A shuttle is dropped cork first and has to slide forward to the throwing wheels. You're designing the slide. The cork is 26 mm, the skirt 65 mm, the weight 5.2 g.

Datum: x forward from the axis of the shuttle stack, z from the floor. The shuttle is let go about 13 mm behind that axis. The piece hangs on the front face of a bulkhead at x −42, by 2.9 mm tapping screws from behind at y ±22, z 226. The frame's walls stand at y ±54. A tilting guide takes the cork over at about z 167; its rear edge moves between x 27 and 38. A finger with a 10 mm wide paddle comes up on the centreline behind the shuttle and pushes it on. A steel strap joins the sides in front, 77 mm between its legs, with M3 screws at x 28, z 254.

An optical sensor with a 6 mm eye looks up from below at the landing shuttle, 15 mm to the right of centre; its 2.9 mm screw sits 11 mm further out. Make 2,000 a year.

The shuttle moves by gravity alone at first, so slope matters most. The floor falls at 46° where the cork lands and still at 34° where it ends. On a plain floor it would slide as long as friction stayed below tan 34° = 0.67. Here the cork rides on the two edges of the paddle's slot, 13.1 mm apart in front, and they press on it at 30° to either side. That wedges it a little, so friction must stay below 0.67 × cos 30° = 0.58. The back wall runs into the floor in a bend of 31.5 mm inside radius, so the cork finds no corner.

I mould it in ABS with 2.5 mm walls, drawn along the shot, with a slide for the open top. Inside it is 70 to 72 mm wide, which clears the skirt, and its lower sides are rounded to keep the cork central.

A slot for the paddle runs along the middle, 11.7 mm wide at the back and 13.1 mm in front. The cork bridges it easily. The floor stops at x 26, just short of the guide's rearmost place. Two horns rise in front for the strap, and bosses take the bulkhead and sensor screws. The strap's and sensor's holes are drilled afterwards.

The part in CadQuery (millimetres):

```python
"""Chute."""

from math import cos, radians, sin, tan
import cadquery as cq

WALL, DRAFT = 2.5, 1  # of the mouldings
SHEET = 2
M3_CLEAR = 3.4
PILOT, BOSS_D, PILOT_DEEP = 2.3, 6.5, 8.5  # for 2.9 mm tapping screws
SIDES = (-1, 1)  # right, left
BULKHEAD_X = -44
SENSOR_PITCH = 11
SENSOR_EYE = 6
CHUTE_EYE = (22, -15)
CHUTE_AT, CHUTE_R, CHUTE_END = (-7.5, 243.5), 34, 26  # the bend from its back wall into its floor; the end of the floor
CHUTE_SLOPES, CHUTE_RUN, CHUTE_KNEE = (46, 34), 33, 100  # the floor is steepest where the cork lands, and still slopes where it ends
CHUTE_FRONT, CHUTE_Y, CHUTE_ROUND, CHUTE_TOP, CHUTE_SLOT, CHUTE_SCREW = 33, 38.5, 32, 259, (12.5, 251), (22, 226)
BAR_AT = (28, 254)


def polar(r, angle, u=0, v=0):
    return u + r * cos(radians(angle)), v + r * sin(radians(angle))


def slope(height, angle=DRAFT):
    return height * tan(radians(angle))


def outline(corners):
    """A flat shape through corners (u, v), or (u, v, radius) where they are rounded."""
    shape = cq.Sketch().polygon([c[:2] for c in corners + corners[:1]])
    for u, v, r in (c for c in corners if len(c) == 3):
        shape = shape.reset().vertices(cq.selectors.NearestToPointSelector((u, v, 0))).fillet(r)
    return shape.reset()


def rounded(u, v, r, less=0):
    """A centred rectangle with rounded corners. less moves its edge inward."""
    return cq.Sketch().rect(u - 2 * less, v - 2 * less).vertices().fillet(r - less).reset()


def peg(at, way, length, d, draft=0):
    """A round boss or hole from a point along a direction, narrowing by its draft."""
    if draft:
        return cq.Solid.makeCone(d / 2, d / 2 - slope(length, draft), length, at, way)
    return cq.Solid.makeCylinder(d / 2, length, at, way)


def pilot(at, way, depth):
    """The cored hole for a tapping screw."""
    return peg(at, way, depth, PILOT + 0.1, 0.6)


X, Y = cq.Vector(1, 0, 0), cq.Vector(0, 1, 0)


def chute_body(wall=0):
    """The scoop as a solid, open to the front; with a wall, its inside."""
    (x, z), r, half, front = CHUTE_AT, CHUTE_R - wall, CHUTE_Y - wall, CHUTE_FRONT + bool(wall)
    (steep, gentle), knee_r = CHUTE_SLOPES, CHUTE_KNEE - wall
    u, v = polar(CHUTE_RUN + slope(knee_r, (steep - gentle) / 2), -steep, *polar(r, -90 - steep, x, z))
    side = [(x - r, z + 60), (x - r, z - slope(r, 45 - steep / 2), r), (u, v, knee_r), (front, v - slope(front - u, gentle)), (front, z + 60)]
    wide, narrow = half + slope(2, 0.6), half - slope(80, 0.6)
    plan = (
        cq.Workplane("XY", origin=(0, 0, 140))
        .polyline([(CHUTE_FRONT + 2, wide), (CHUTE_FRONT - 80, narrow), (CHUTE_FRONT - 80, -narrow), (CHUTE_FRONT + 2, -wide)])
        .close()
        .extrude(170)
    )
    return (
        cq.Workplane("XZ")
        .placeSketch(outline(side))
        .extrude(50, both=True)
        .intersect(plan)
        .edges()
        .filter(lambda e: abs(e.Center().y) > 30 and e.Center().x < front - 1 and e.Center().z < z + 50)
        .fillet(CHUTE_ROUND - wall)
    )


def chute_trim():
    """What is left open above the scoop: it has horns for the bar, and a dip behind them."""
    edge = [(50, CHUTE_TOP + 0.5), (22, CHUTE_TOP, 3), (16, 229, 20), (-22, 227, 15), (-34, 239, 6), (-36.5, CHUTE_TOP), (-50, CHUTE_TOP), (-50, 320), (50, 320)]
    return cq.Workplane("XZ").placeSketch(outline(edge)).extrude(50, both=True)


def chute_slot():
    """Where the finger's paddle comes through"""
    width, high = CHUTE_SLOT
    low = 150
    back = rounded(width, high - low, 3, slope(38, 0.6))
    front = rounded(width, high - low, 3, -slope(38, 0.6))
    return (
        cq.Workplane("YZ", origin=(-42, 0, (low + high) / 2))
        .placeSketch(back, front.moved(cq.Location((0, 0, 76))))
        .loft(ruled=True)
    )


def chute_lip():
    """The floor ends short of the front, clear of the tilting guide"""
    return (
        cq.Workplane("XZ")
        .polyline([(CHUTE_END, 140), (40, 140), (40, 205), (CHUTE_END, 180)])
        .close()
        .extrude(50, both=True)
    )


FLOOR_DOWN, FLOOR_UNDER = (cq.Vector(u, 0, v) for u, v in (polar(1, -CHUTE_SLOPES[0]), polar(1, -90 - CHUTE_SLOPES[0])))
CHUTE_SENSOR = cq.Plane(
    origin=cq.Vector(CHUTE_AT[0], CHUTE_EYE[1], CHUTE_AT[1]) + FLOOR_DOWN * CHUTE_EYE[0] + FLOOR_UNDER * CHUTE_R,
    xDir=Y * -1,
    normal=FLOOR_UNDER,
)
CHUTE_SENSOR_HOLES = [(0, SENSOR_EYE, 7), (SENSOR_PITCH, PILOT, 6.5)]  # across, size, depth


def chute_sensor_boss():
    seat = cq.Location(CHUTE_SENSOR) * cq.Location((SENSOR_PITCH, 2.6, 0))
    low = rounded(5.8, 11, 2.8).moved(seat)
    high = rounded(5.8, 11, 2.8, -0.3).moved(cq.Location((24, 0, 0)) * seat)
    return cq.Workplane("XY").placeSketch(low, high).loft(ruled=True)


chute = chute_body()
for side in SIDES:  # screwed from behind the bulkhead
    chute = chute.union(peg((BULKHEAD_X + SHEET, side * CHUTE_SCREW[0], CHUTE_SCREW[1]), X, 20, BOSS_D, -DRAFT))
chute = (
    chute.union(chute_sensor_boss())
    .cut(chute_body(WALL))
    .cut(chute_trim())
    .cut(chute_slot())
    .cut(chute_lip())
)
for side in SIDES:
    chute = chute.cut(pilot((BULKHEAD_X + SHEET, side * CHUTE_SCREW[0], CHUTE_SCREW[1]), X, PILOT_DEEP))

chute = chute.cut(peg((BAR_AT[0], -50, BAR_AT[1]), Y, 100, M3_CLEAR))
for x, d, depth in CHUTE_SENSOR_HOLES:
    chute = chute.cut(peg(CHUTE_SENSOR.toWorldCoords((x, 0, 0)), FLOOR_UNDER * -1, depth, d))

result = chute
```
